- This is the crown of a toy robot's head: a smooth, visible cover that also senses a child's touch.
- Datum: centre of the neck's foot; x across, y rearward, z up, in mm.
- Lower shell: meets at z = 24, where the head is widest, about 114. Screws come up through it at (±44.5, −4) and (±28, 19).
- Front ring of the face: ends at about y = −11 at the seam and −13 at the top; the surfaces run on. Two of its tongues, 1.44 thick at their tips and 1.5 at the screws, lie on the lower shell at z = 30 and are to be clamped by the front screws.
- The rear screws' tubes in the lower shell want a boss, 4.6 across, that ends at z = 38.
- Touch foil: 30 × 16, stuck inside the crown, centred on y = 2. It must sense a hand through the wall.
- Safety test: 70 N pull upward on the crown, over the neck's centre (x = y = 0).
- Volume: 100,000 a year.

The seam lies at the head's widest height, so the shell draws straight up from its mould with no slides. I let the back lean in by 1.5° for release. The material is ABS, which moulds with a good visible surface and, unlike metal, lets the touch foil work through it. A 1.5 mm wall keeps the foil close to the hand.

Four bosses hang from the crown, so no screw shows from above. The rear pair ends at z = 38, inside the lower shell's tubes, and lines up the two shells. The front pair ends at z = 31.5. That leaves 1.5 mm above the lower shell, which the tongues just fill at the screws, so the same screws hold the face.

The 70 N pull acts 4 mm behind the front screws and 19 mm ahead of the rear ones. So the front pair takes 70 × 19 / 23 = 58 N, or 29 N a screw. The front screws also have the least full thread, about 3 mm at 2.2 mm across. That shears the plastic at 29 / (π × 2.2 × 3) = 1.4 MPa, far below the 20 MPa or so that ABS bears in shear.

The front edge follows the ring's, with a 0.2 mm gap that hides small errors.

The part in FreeCAD (millimetres):

```python
"""Head upper shell."""

import math

import FreeCAD as App
import Part
from FreeCAD import Vector

WALL = 1.5
DRAFT = 0.6
SEAM_GAP = 0.2
PILOT = 1.8
BOSS_D = 4.6
FACE_Y, HEAD_SEAM, RIM = -36, 24, 2.3
HEAD_BACK = 36.5
HEAD_HALF, HEAD_TOP, HEAD_LOBE, HEAD_ARCH = 57, 63.5, 2.5, 9.7
VISOR = [(0, 54.5), (10, 53.8), (20, 51.8), (30, 47.8), (40, 40.7), (46, 34), (50, 27), (51.8, 19), (50.5, 12.5), (45.5, 7.6),
         (37.5, 5.7), (30, 7.4), (20, 10.2), (10, 12), (0, 12.7)]
RIM_EDGE = [(-13, 70), (-11, HEAD_SEAM)]  # the rim's rear edge, seen from the side
HEAD_SCREW_Z = 30
RIM_SCREWS = [(s * 44.5, -4) for s in (-1, 1)]
CROWN_SCREWS = [(s * 28, 19) for s in (-1, 1)]
CROWN_SCREW_Z = 38
X, Y, Z = Vector(1, 0, 0), Vector(0, 1, 0), Vector(0, 0, 1)


def slope(degrees):
    return math.tan(math.radians(degrees))


def pin(start, length, d, draft=DRAFT):
    """A round feature, d across at its start, that widens by its draft."""
    return Part.makeCone(d / 2, d / 2 + length * slope(draft), length, start, Z)


def grown(ring, by):
    """A clockwise polygon with every side moved outward."""
    out = []
    for k, p in enumerate(ring):
        a, b = (Z.cross(Vector(*q) - Vector(*r)).normalize() for r, q in ((ring[k - 1], p), (p, ring[(k + 1) % len(ring)])))
        moved = Vector(*p) + (a + b) * (by / (1 + a.dot(b)))
        out.append((moved.x, moved.y))
    return out


def pilot(at, depth):
    return pin(at - Z, depth + 1, PILOT, -DRAFT)


def bean(grow=0):
    """The visor's outline, grown all round."""
    return grown(VISOR + [(-x, z) for x, z in VISOR[-2:0:-1]], grow)


def head_section(y):
    def size(face, full, crest, power, swell=2):
        """Swells from the face to its crest, then closes to the back."""
        if y < crest:
            return full + (face - full) * ((crest - y) / (crest - FACE_Y)) ** swell
        return full * (1 - ((y - crest) / (HEAD_BACK - crest)) ** power) ** (1 / power)

    face = bean(RIM)
    (_, top), (half, mid), (lobe_x, lobe), (_, arch) = (face[k] for k in (0, 7, 10, 14))
    new_half = size(half, HEAD_HALF, -6, 3.2)
    new_top = HEAD_SEAM + size(top - HEAD_SEAM, HEAD_TOP - HEAD_SEAM, -6, 3)
    new_lobe = HEAD_SEAM - size(HEAD_SEAM - lobe, HEAD_SEAM - HEAD_LOBE, -19, 1.4, 1)
    new_arch = HEAD_SEAM - size(HEAD_SEAM - arch, HEAD_SEAM - HEAD_ARCH, -16, 1.8, 1)
    new_mid = HEAD_SEAM - (HEAD_SEAM - mid) * max((y + 11) / (FACE_Y + 11), 0) ** 2

    def height(x, z):
        if z >= mid:
            return new_mid + (z - mid) * (new_top - new_mid) / (top - mid)
        return new_lobe + (z - lobe) * ((new_mid - new_lobe) / (mid - lobe) if abs(x) > lobe_x else (new_arch - new_lobe) / (arch - lobe))

    return [Vector(x * new_half / half, y, height(x, z)) for x, z in face]


def head_skin(under=0):
    stations = [-38, -33, -28, -23, -18, -13, -8, -3, 2, 7, 12, 17, 21.5, 25.5, 29, 31.8, 33.8, 35.2, 36, 36.3]
    rows = []
    for y in stations:
        row, ahead = head_section(y), head_section(y - 0.01)
        inward = [(p - q).cross(row[(k + 1) % len(row)] - row[k - 1]).normalize() for k, (p, q) in enumerate(zip(row, ahead))]
        row = [p + way * under for p, way in zip(row, inward)]
        if y == stations[0]:
            row = [Vector(p.x, y, p.z) for p in row]
        if y == stations[-1]:
            row = [Vector(p.x, y - under, p.z) for p in ahead]
        lean = slope(1.5) * max(y, 0) / HEAD_BACK
        rows.append([p - Y * ((p.z - HEAD_SEAM) * lean) for p in row[14:] + row[:14]])  # the back leans in by its draft
    run = [0.0]
    for a, b in zip(rows[0], rows[0][1:] + rows[0][:1]):
        run.append(run[-1] + (b - a).Length)
    wires = []
    for row in rows:
        curve = Part.BSplineCurve()
        curve.interpolate(Points=row, PeriodicFlag=True, Parameters=run)
        wires.append(Part.Wire([curve.toShape()]))
    return Part.makeLoft(wires, True, False, False, 8)


def behind_rim(shift):
    """The space behind the rim and above the seam."""
    top, bottom = (Vector(-70, y + shift, z) for y, z in RIM_EDGE)
    corners = [top, bottom, Vector(-70, 60, bottom.z), Vector(-70, 60, top.z), top]
    return Part.Face(Part.makePolygon(corners)).extrude(X * 140)


def head_depth(at, cavity):
    """From there up to 1 mm short of the inside of the crown."""
    line = Part.makeLine(at, at + Z * 100)
    return max(v.Z for v in cavity.common(line).Vertexes) - at.z - 1


cavity = head_skin(WALL)
wall = head_skin().cut(cavity).common(behind_rim(SEAM_GAP / 2))

bosses = [Vector(x, y, HEAD_SCREW_Z + WALL) for x, y in RIM_SCREWS] + [Vector(x, y, CROWN_SCREW_Z) for x, y in CROWN_SCREWS]

# Bosses, ended within the wall
skin = head_skin(WALL / 2)
shell = wall.multiFuse([pin(at, 35, BOSS_D).common(skin) for at in bosses]).removeSplitter()
for at in bosses:
    shell = shell.cut(pilot(at, head_depth(at, cavity)))

result = shell
Part.show(result)
```
